We need the outer cover of a robotic mower that stands in sun and rain, 30,000 a year. Datum in mm: x right, y forward from the front axle, z up from the lawn.

It screws down at (±154, -338, 178) and (±106, 124, 128). A skirt hangs from (±206, -165), (±206, -270) and (±184, -382), all at z 139. The electronics lid below reaches z 220. Front wheels, 222 across, turn at z 111, x 197 to 249, and rise 6.

On top, seated at z 233: an antenna cover, 144 across, at y -131; a control panel over an 82 x 52 circuit board at y -258, which must stay dry; and a stop key on 7 mm posts at (±44, -315) and (±44, -344), which people may stamp on. The key's switch has a 10 mm stem at (0, -328). A camera pod sits at (±38, 45, 211) and (±52, -22, 229), a rain sensor with a 10 mm stem at (0, -451, 244).

Leave openings for a tail grip, 158 x 73, two corner lights, two vent trims between hood and fenders, and two charging contacts, 10 wide, which screw on from below at (±55, 147, 146.6) and come out ahead of there. The bumper under the nose has a riser, 136 wide at z 100 and 108 at z 120, which needs a notch in the shell's edge and moves back 18. Stay within 570 wide and 290 high.

Sun and rain point to ASA, moulded with 2.8 mm walls and painted. One piece forms roof, fenders and nose.

Antenna cover, panel and key sit in a sunken tray. It would hold rain, so it has eight 6 mm drains. The circuit board gets its own room in the tray: a wall 1.8 mm thick rises round it to z 243.5, 2 mm below the panel, which squeezes a 2.5 mm silicone rim onto it. The board's posts have blind holes, and a grommet seals the 18 mm hole for its lead.

A stamp on the stop key would bend the tray. Two ribs below it end 0.5 mm above the lid, so the tray soon rests on the lid.

The wheel arches peak at z 234. A raised tyre reaches 228, which leaves about 6 mm.

The bosses for frame and skirt open downward, so their screws don't show from above. The openings for grip and lights face sideways to the mould's pull and need slides.

The model, in FreeCAD:

```python
"""Top shell."""

import math
import FreeCAD as App
import Part
from FreeCAD import Vector

WALL = 2.8
FRAME_WALL = 3
PANEL_WALL = 2
DRAFT = 0.6  # the least, on ribs and cores
BOSS = 9
PILOT = 3.3
SMALL_BOSS, SMALL_PILOT, SMALL_CLEAR = 6.5, 2.3, 3.2  # for screws of 2.9
SEAM = 0.3  # gap between covers
SHOULDER = [(0, -507, 227), (60, -501, 225), (110, -480, 218), (146, -443, 205), (177, -390, 197), (186, -300, 199), (189, -200, 202), (196, -123, 206), (218, -60, 228),
            (227, 12, 241), (229, 76, 216), (229, 119, 168), (226, 141, 124), (211, 156, 113), (170, 180, 112), (89, 207, 112), (0, 215, 112)]
RIDGE = [(0, -493, 239), (54, -487, 237), (97, -466, 231), (113, -425, 229), (118, -376, 229), (122, -296, 229), (126, -200, 229), (142, -122, 231), (177, -58, 243),
         (196, 10, 250), (199, 70, 227), (199, 106, 190), (195, 125, 164), (182, 138, 149), (153, 158, 141), (84, 190, 138), (0, 200, 136)]
VALLEY = [(0, -481, 241), (47, -476, 240), (83, -457, 236), (98, -421, 235), (103, -374, 235), (107, -295, 235), (111, -200, 235), (119, -120, 231), (128, -55, 223),
          (133, 8, 212), (132, 62, 192), (129, 96, 175), (124, 119, 163), (116, 136, 155), (102, 152, 151), (60, 178, 147), (0, 187, 145)]
HOOD = [(0, -468, 242), (38, -464, 242), (66, -447, 240), (80, -416, 240), (85, -372, 240), (88, -295, 240), (90, -200, 240), (92, -120, 238), (92, -52, 230),
        (90, 8, 217), (86, 60, 198), (82, 92, 183), (77, 114, 172), (70, 132, 165), (60, 146, 160), (36, 164, 155), (0, 172, 153)]
SPINE = [(0, -468, 242), (0, -458, 243), (0, -441, 244), (0, -413, 245), (0, -370, 245), (0, -295, 245), (0, -200, 245), (0, -120, 243), (0, -52, 235),
         (0, 8, 222), (0, 60, 202), (0, 92, 187), (0, 114, 176), (0, 132, 168), (0, 146, 163), (0, 161, 157), (0, 172, 153)]
BAND_EDGE = [(0, -490, 132), (59, -492, 132), (105, -486, 132), (141, -462, 132), (172, -432, 133), (199, -393, 135), (221, -334, 139), (230, -255, 141), (229, -180, 140), (225, -131, 139), (200, -60, 139), (0, -40, 139)]
BAND_TOP = [(0, -450, 172), (48, -450, 172), (88, -444, 172), (124, -425, 172), (156, -402, 171), (184, -375, 167), (206, -330, 162), (214, -256, 161), (213, -182, 162), (210, -132, 162), (185, -72, 162), (0, -58, 162)]
BAND_ROOT = [(0, -420, 176), (35, -420, 176), (68, -415, 176), (98, -400, 176), (125, -382, 176), (148, -358, 175), (165, -320, 174), (172, -255, 173), (172, -185, 173), (170, -138, 173), (152, -95, 173), (0, -88, 173)]
BAND_FRONT = -131
NOSE_FOOT = 108
SEAM_Y, SEAM_Z, SEAM_SLOPE = -510, 106, 0.04  # the shell's lower edge rises from the tail
ARCH = [(-124, 160), (-98, 198), (-58, 221), (10, 234), (70, 210), (110, 168), (128, 132)]  # y, z
ARCH_PLAN = [(184, -140), (300, -140), (300, 140), (208, 140), (219, 118), (219, 12), (208, -60), (184, -122)]
SKIRT_SCREWS, SKIRT_SEAT_Z = [(206, -165), (206, -270), (184, -382)], 139
WELL_Z = 233
ANTENNA_Y, ANTENNA_R, HEIGHT = -131, 72, 259
ANTENNA_SCREWS = [(58 * math.sin(math.radians(a)), ANTENNA_Y - 58 * math.cos(math.radians(a))) for a in (0, 120, 240)]
KEY_FRONT = -304
KEY_Y = -328
KEY_POST = 7
KEY_POSTS = [(44, -315), (44, -344)]  # round the switch: a press at any edge moves it 1.4 or more
PANEL_PLAN = [(82, KEY_FRONT, 1), (83, -219, 8), (40, -170, 1)]
KEY_PLAN = [(36, -361, 150), (70, -353, 12), (82, -338, 12), (82, KEY_FRONT - 2 * SEAM, 1)]
PANEL_SCREWS = [(x, y) for x in (58, -58) for y in (-292, -228)] + [(0, -294), (0, -221)]
WELL_DRAINS, DRAIN = [(74, -296), (74, -316), (74, -226), (20, -352)], 6
KEYPAD_Y = -258
KEYPAD_Z = 237
KEYPAD_HOLES = [(35, 20), (20, -7)]
KEYPAD_PILOT = 8.8  # depth of the blind holes in its posts
KEYPAD_LEAD = (29, 6)
KEYPAD_PAD = 1.2
UPSTAND, UPSTAND_WALL, MAT_RIM, MAT_SQUEEZE = (88, 58, 6), 1.8, 2.5, 0.5  # the wall round the keypad board, and the rim that seals it
DISPLAY_Z = 247.5
RAIN_Y, RAIN_Z = -451, 244
POD_PADS = [(38, 45, 203, 211), (52, -22, 221, 229)]  # x, y, underside, top
GRIP_PLAN = [(56, 144, 8), (79, 161, 8), (79, 200, 8), (54, 217, 8)]  # x, z
LIGHT_PLAN = [(72, 117, 2), (160, 116, 40), (192, 122, 18), (207, 142, 20), (203, 168, 1), (190, 144, 25), (160, 136, 60), (78, 132, 3)]  # x, z
LIGHT_PLANE = ((72, 198, 125), (0.45, 1, 0.6))  # a point and the normal
VENT_PLAN = [(125, -100, 0.6), (138, 0, 300), (137, 70, 20), (124, 86, 10), (100, 100, 0.8), (116, 62, 20), (120, 0, 300)]
CONTACT_X = 55
CONTACT_WIDTH = 10
CONTACT_SHEET = 1.2
CONTACT_SCREW_Y = 147
CONTACT_LINE = [(141, 146), (158, 146), (163, 162), (184, 155.5), (194, 140.4)]  # y, z of its middle; pressed, its tip lands on the shell
RISER = [(68, 100, 1), (54, 120, 3)]  # x, z
FLOOR_Z = 175
FLOOR_TOP = FLOOR_Z + FRAME_WALL
NOSE_Z = 128
LID_TOP = 220
SHELL_SCREWS = [(154, -338, FLOOR_TOP), (106, 124, NOSE_Z)]
LEAD_HOLE = 11
GROMMET_HOLE = 18
WIRE = 2
ANTENNA_LEAD, CAMERA_LEAD = (0, ANTENNA_Y), (34, -38)
LANE_X, LANE_Z, LANE_FORKS = 143, 196, (-290, -170, -50)  # forks under the shell hold the leads from the nose
UP, FORWARD, RIGHT = Vector(0, 0, 1), Vector(0, 1, 0), Vector(1, 0, 0)
TOP = App.Placement()
FRONT = App.Placement(Vector(0, 0, 0), App.Rotation(RIGHT, 90))  # x and z as they are; its height is -y
SIDE = App.Placement(Vector(0, 0, 0), App.Rotation(Vector(1, 1, 1), 120))  # y and z as they are; its height is x
FAR = 600


def tan(degrees):
    return math.tan(math.radians(degrees))


def both(points):
    """Points of the right half and their twins on the left."""
    return [(way * p[0], *p[1:]) for p in points for way in (1, -1)]


def whole(half):
    """A closed outline from its right half, given from the rear to the front."""
    return [*half, *((-x, y, r) for x, y, r in reversed(half))]


def oblong(wide, long, r, x=0, y=0):
    return [(x + u * wide / 2, y + v * long / 2, r) for u, v in ((1, -1), (1, 1), (-1, 1), (-1, -1))]


def outline(corners, z=0, grow=0):
    """A closed wire through corners (x, y, radius), anticlockwise, moved outward by grow."""
    points, arcs, ends = [Vector(c[0], c[1], z) for c in corners], [], []
    for k, point in enumerate(points):
        come, go = (point - points[k - 1]).normalize(), (points[(k + 1) % len(points)] - point).normalize()
        turn = math.atan2(come.cross(go).z, come.dot(go))
        out = (come + go).cross(UP).normalize()
        corner = point + out * (grow / math.cos(turn / 2))
        radius = max(corners[k][2] + math.copysign(1, turn) * grow, 0.3) if len(corners[k]) > 2 else 0
        run = radius * abs(math.tan(turn / 2))
        ends.append((corner - come * run, corner + go * run))
        middle = corner - out * math.copysign(radius * (1 / math.cos(turn / 2) - 1), turn)
        arcs.append([Part.Arc(ends[k][0], middle, ends[k][1]).toShape()] if radius else [])
    edges = []
    for k, arc in enumerate(arcs):
        edges += [*arc, Part.LineSegment(ends[k][1], ends[(k + 1) % len(ends)][0]).toShape()]
    return Part.Wire(edges)


def prism(corners, start, end, draft=0, grow=0, plane=TOP):
    """An outline drawn from one height to another; it narrows on the way by the draft."""
    if not draft:
        solid = Part.Face(outline(corners, start, grow)).extrude(UP * (end - start))
    else:
        solid = Part.makeLoft([outline(corners, start, grow), outline(corners, end, grow - tan(draft) * abs(end - start))], True, True)
    return solid.transformed(plane.toMatrix())


def across(profile, start=-FAR, end=FAR):
    """A side view (y, z) drawn along x."""
    return prism(profile, start, end, plane=SIDE)


def peg(at, d, length, draft=0):
    """A round pin of diameter d at the given point; it narrows by the draft along its length, which may be negative."""
    way = UP * math.copysign(1, length)
    if not draft:
        return Part.makeCylinder(d / 2, abs(length), Vector(at), way)
    return Part.makeCone(d / 2, d / 2 - tan(draft) * abs(length), abs(length), Vector(at), way)


def boss(at, length, d=BOSS):
    """A screw boss from its free end back to the wall that carries it."""
    return peg(at, d, length, -DRAFT)


def pilot(at, length, d=PILOT):
    """The cored hole for a thread-forming screw, with its lead-in."""
    return peg(at, d, length, DRAFT).fuse(peg(at, d + 1, math.copysign(0.9, length), 35))


def heading(row, j):
    before = row[j - 1] if j else Vector(-row[1].x, row[1].y, row[1].z)
    after = row[j + 1] if j + 1 < len(row) else Vector(-row[-2].x, row[-2].y, row[-2].z)
    return ((row[j] - before).normalize() + (after - row[j]).normalize()).normalize()


def spline(points, knots, start, end):
    """A smooth cubic curve that passes the points at the given knots; start and end are its derivatives there."""
    count = len(points)
    steps = [0.0, *(b - a for a, b in zip(knots, knots[1:])), 0.0]
    slopes = [start, *((q - p) * (1 / h) for p, q, h in zip(points, points[1:], steps[1:])), end]
    # Second derivatives at the knots, from a tridiagonal system
    bends, ratios = [], []
    for j in range(count):
        pivot = 2 * (steps[j] + steps[j + 1])
        load = (slopes[j + 1] - slopes[j]) * 6
        if j:
            pivot -= steps[j] * ratios[-1]
            load = load - bends[-1] * steps[j]
        bends.append(load * (1 / pivot))
        ratios.append(steps[j + 1] / pivot)
    for j in reversed(range(count - 1)):
        bends[j] = bends[j] - bends[j + 1] * ratios[j]
    bends.append(Vector(0, 0, 0))
    poles = [points[0]]
    for j, p in enumerate(points):
        before, after = steps[j], steps[j + 1]
        slope = slopes[j + 1] - (bends[j] * 2 + bends[j + 1]) * (after / 6)
        poles.append(p + slope * ((after - before) / 3) - bends[j] * (before * after / 6))
    poles.append(points[-1])
    curve = Part.BSplineCurve()
    curve.buildFromPolesMultsKnots(poles, [4] + [1] * (count - 2) + [4], knots, False, 3)
    return curve.toShape()


def blend(lines):
    """Smooth faces through a row of curves."""
    return Part.makeLoft([Part.Wire([line]) for line in lines], False, False, False, 8).Faces


def skin(creases, foot, draft, depth=0, spine=None, smooth=0):
    """A symmetric body: a drafted wall up to the first crease, ruled facets from crease to crease, the last `smooth` of them blended, and a crown over the spine. depth sinks all faces."""
    rows = [[Vector(p) for p in row] for row in creases]
    steps = [sum((row[j + 1] - row[j]).Length for row in rows) / len(rows) for j in range(len(rows[0]) - 1)]
    knots = [sum(steps[:j], 0.0) for j in range(len(steps) + 1)]
    plan = [Vector(p.x, p.y, 0) for p in rows[0]]
    outward = [heading(plan, j).cross(UP) for j in range(len(plan))]
    rows = [[p + (out * tan(draft) - UP) * (p.z - foot) for p, out in zip(rows[0], outward)], *rows]
    crown = [Vector(p) for p in spine] if spine else [Vector(0, p.y, p.z) for p in rows[-1]]
    sunk = [[] for _ in rows]
    for i, row in enumerate(rows):
        for j, p in enumerate(row):
            way, rise = heading(row, j), (rows + [crown])[i + 1][j] - p
            below = way.cross(p - rows[i - 1][j]).normalize() if i > 1 else outward[j]
            above = way.cross(rise).normalize() if i and rise.Length > 1 else below
            sunk[i].append(p - (above + below) * (depth / (1 + above.dot(below))))

    def curve(row, side):
        return spline([Vector(side * p.x, p.y, p.z) for p in row], knots, RIGHT * side, RIGHT * -side)

    right, left = ([curve(row, side) for row in sunk] for side in (1, -1))
    faces = [Part.Face(Part.Wire([right[0], left[0]]))]
    for lines in (right, left):
        faces += [Part.makeRuledSurface(a, b) for a, b in zip(lines, lines[1:len(lines) - smooth])]
        if smooth:
            faces += blend(lines[-smooth - 1:])
    if spine:
        middle = [sunk[-1][0], *(crown[j] - RIGHT.cross(heading(crown, j)) * depth for j in range(1, len(crown) - 1)), sunk[-1][-1]]
        start, end = (crown[1] - crown[0]).normalize() * 0.1, (crown[-1] - crown[-2]).normalize() * 0.1
        faces += blend([left[-1], spline(middle, knots, start, end), right[-1]])
    else:
        faces.append(Part.makeRuledSurface(left[-1], right[-1]))
    sewn = Part.makeCompound(faces)
    sewn.sewShape()
    solid = Part.Solid(sewn.Shells[0])
    if not solid.isValid():
        solid.fix(1e-7, 1e-7, 1e-7)
    return solid


def seam_z(y):
    return SEAM_Z + (y - SEAM_Y) * SEAM_SLOPE


def hull(depth=0):
    """Roof, fenders and nose."""
    return skin([SHOULDER, RIDGE, VALLEY, HOOD], 60 - depth, 1, depth, SPINE, 2)


def behind_wheels(depth=0):
    return across([(-FAR, 0), (BAND_FRONT + 4 - depth, 0), (BAND_FRONT - 1 - depth, 190), (-FAR, 190)])


def well(grow=0):
    """The sunken tray for antenna cover, control panel and stop key."""
    tray = whole([*KEY_PLAN[:-1], *PANEL_PLAN[1:]])
    ring = peg((0, ANTENNA_Y, WELL_Z - grow), 2 * (ANTENNA_R - 2 + grow), 30, -2)
    return prism(tray, WELL_Z - grow, HEIGHT, -2, SEAM + grow).fuse(ring).removeSplitter()


def shell_body(depth=0):
    bands = skin([BAND_EDGE, BAND_TOP, BAND_ROOT], 70 - depth, 4, depth).common(behind_wheels(depth))
    return hull(depth).fuse(bands).cut(well(depth))


def under_shell():
    """What lies below the shell's edge: the seam to the skirt, the wheel arches and the bumper's notch."""
    below = across([(-FAR, -9), (FAR, -9), (FAR, NOSE_FOOT), (0, NOSE_FOOT), (-100, seam_z(-100)), (-FAR, seam_z(-FAR))])
    line = [Vector(0, y, z) for y, z in [(-126, 95), *ARCH, (134, 95)]]
    bow = Part.BSplineCurve()
    bow.interpolate(line)
    arch = Part.Face(Part.Wire([bow.toShape(), Part.LineSegment(line[-1], line[0]).toShape()])).extrude(RIGHT * FAR)
    arch = arch.common(prism(ARCH_PLAN, 0, 300))
    notch = prism(whole(RISER), -170, -FAR, grow=1, plane=FRONT)
    return below.fuse([arch, arch.mirror(Vector(0, 0, 0), RIGHT), notch])


def grip_window():
    return prism(whole(GRIP_PLAN), 488, FAR, -1, plane=FRONT)


def light_window(side, draft=0.8):
    """Drawn along y; it widens toward the front by the draft."""
    (x0, y0, z0), normal = LIGHT_PLANE
    x_dir, z_dir = Vector(normal[1], -normal[0], 0).normalize(), (Vector(normal) * -1).normalize()
    turn = App.Rotation(x_dir, z_dir.cross(x_dir), z_dir)
    to_local = App.Placement(Vector(x0, y0, z0), turn).inverse()
    corners = []
    for x, z, r in LIGHT_PLAN:
        p = to_local.multVec(Vector(x, y0 - normal[0] * (x - x0) - normal[2] * (z - z0), z))
        corners.append((p.x, p.y, r))
    wires = [outline(corners, 0, tan(draft) * (y + 2)).transformed(App.Placement(Vector(x0, y0 + y, z0), turn).toMatrix()) for y in (-20, 30)]
    window = Part.makeLoft(wires, True, True)
    return window if side > 0 else window.mirror(Vector(0, 0, 0), RIGHT)


def vent_window(side):
    window = prism(VENT_PLAN, 140, HEIGHT)
    return window if side > 0 else window.mirror(Vector(0, 0, 0), RIGHT)


KEYPAD_SCREWS = [(x, KEYPAD_Y + y) for x, y in both(KEYPAD_HOLES)]
KEYPAD_GROMMET = (KEYPAD_LEAD[0], KEYPAD_Y + KEYPAD_LEAD[1], WELL_Z + KEYPAD_PAD)
UPSTAND_Z = DISPLAY_Z - PANEL_WALL - MAT_RIM + MAT_SQUEEZE


def lead_fork(y):
    """Two prongs that hang from the roof, with the leads one above the other between them."""
    foot = LANE_Z - 4
    return prism(oblong(9, 1.3, 0.3, LANE_X, y), foot, HEIGHT, -DRAFT).cut(prism(oblong(WIRE + 0.5, 6, 0.3, LANE_X, y), foot, LANE_Z + 4 * WIRE + 0.5, DRAFT))


under_well, foot = WELL_Z - WALL, CONTACT_LINE[0][1] + CONTACT_SHEET / 2
seats = [*both(SHELL_SCREWS), *((x, y, SKIRT_SEAT_Z) for x, y in both(SKIRT_SCREWS))]
upstand = oblong(*UPSTAND, 0, KEYPAD_Y)

shell = shell_body().cut(shell_body(WALL))
shell = shell.cut(under_shell())
shell = shell.cut([grip_window(), light_window(1), light_window(-1), vent_window(1), vent_window(-1)])

# Bosses for chassis, skirt and charging contacts
posts = [boss(at, 52) for at in seats] + [boss((x, CONTACT_SCREW_Y, foot), 20, SMALL_BOSS) for x in (CONTACT_X, -CONTACT_X)]
shell = shell.fuse(Part.makeCompound(posts + [lead_fork(y) for y in LANE_FORKS]).common(shell_body(WALL / 2)))
shell = shell.fuse([peg((x, y, low), 9, top - low) for x, y, low, top in both(POD_PADS)])
shell = shell.fuse(peg((0, RAIN_Y, RAIN_Z), 22, -4.4))

# Ribs that pass a blow on the stop key to the lid
shell = shell.fuse([prism(oblong(32, 1.9, 0.4, x, KEY_Y), under_well + 1, LID_TOP + 0.5, 1) for x in (64, -64)])

# The keypad's sealed room: its wall, the board's blind posts and the grommet's pad
shell = shell.fuse(prism(upstand, UPSTAND_Z, WELL_Z - 1, -DRAFT).cut(prism(upstand, UPSTAND_Z, WELL_Z - 1, DRAFT, -UPSTAND_WALL)))
shell = shell.fuse([*(peg((x, y, KEYPAD_Z), SMALL_BOSS, -5, -1) for x, y in KEYPAD_SCREWS), peg(KEYPAD_GROMMET, GROMMET_HOLE + 5, -2)])
shell = shell.fuse([boss((x, y, KEYPAD_Z - KEYPAD_PILOT - 1.7), 4.5, SMALL_BOSS) for x, y in KEYPAD_SCREWS])
shell = shell.cut([*(pilot((x, y, KEYPAD_Z), -KEYPAD_PILOT, SMALL_PILOT) for x, y in KEYPAD_SCREWS),
                   peg(Vector(KEYPAD_GROMMET) - UP * FRAME_WALL, GROMMET_HOLE + 3, -2)])
shell = shell.cut(Part.makeCompound([pilot(at, 30) for at in seats]).common(shell_body(WALL + 0.2)))
shell = shell.cut([pilot((x, CONTACT_SCREW_Y, foot), 10, SMALL_PILOT) for x in (CONTACT_X, -CONTACT_X)])

# Holes for screws, stop key, sensors, leads and rain water
holes = [*((x, y, SMALL_CLEAR) for x, y in ANTENNA_SCREWS + PANEL_SCREWS), *((x, y, SMALL_CLEAR) for x, y, _, _ in both(POD_PADS)),
         *((x, y, KEY_POST + 0.5) for x, y in both(KEY_POSTS)), (0, RAIN_Y, 10.3), *((x, y, LEAD_HOLE) for x, y in (ANTENNA_LEAD, CAMERA_LEAD, (0, KEY_Y))),
         (*KEYPAD_GROMMET[:2], GROMMET_HOLE), *((x, y, DRAIN) for x, y in both(WELL_DRAINS))]
shell = shell.cut([peg((x, y, under_well - 35), d, 60) for x, y, d in holes])
shell = shell.cut([prism(oblong(CONTACT_WIDTH + 1, 37, 0.5, x, 172.5), 135, 175) for x in (CONTACT_X, -CONTACT_X)])

result = shell.removeSplitter()
Part.show(result)
```
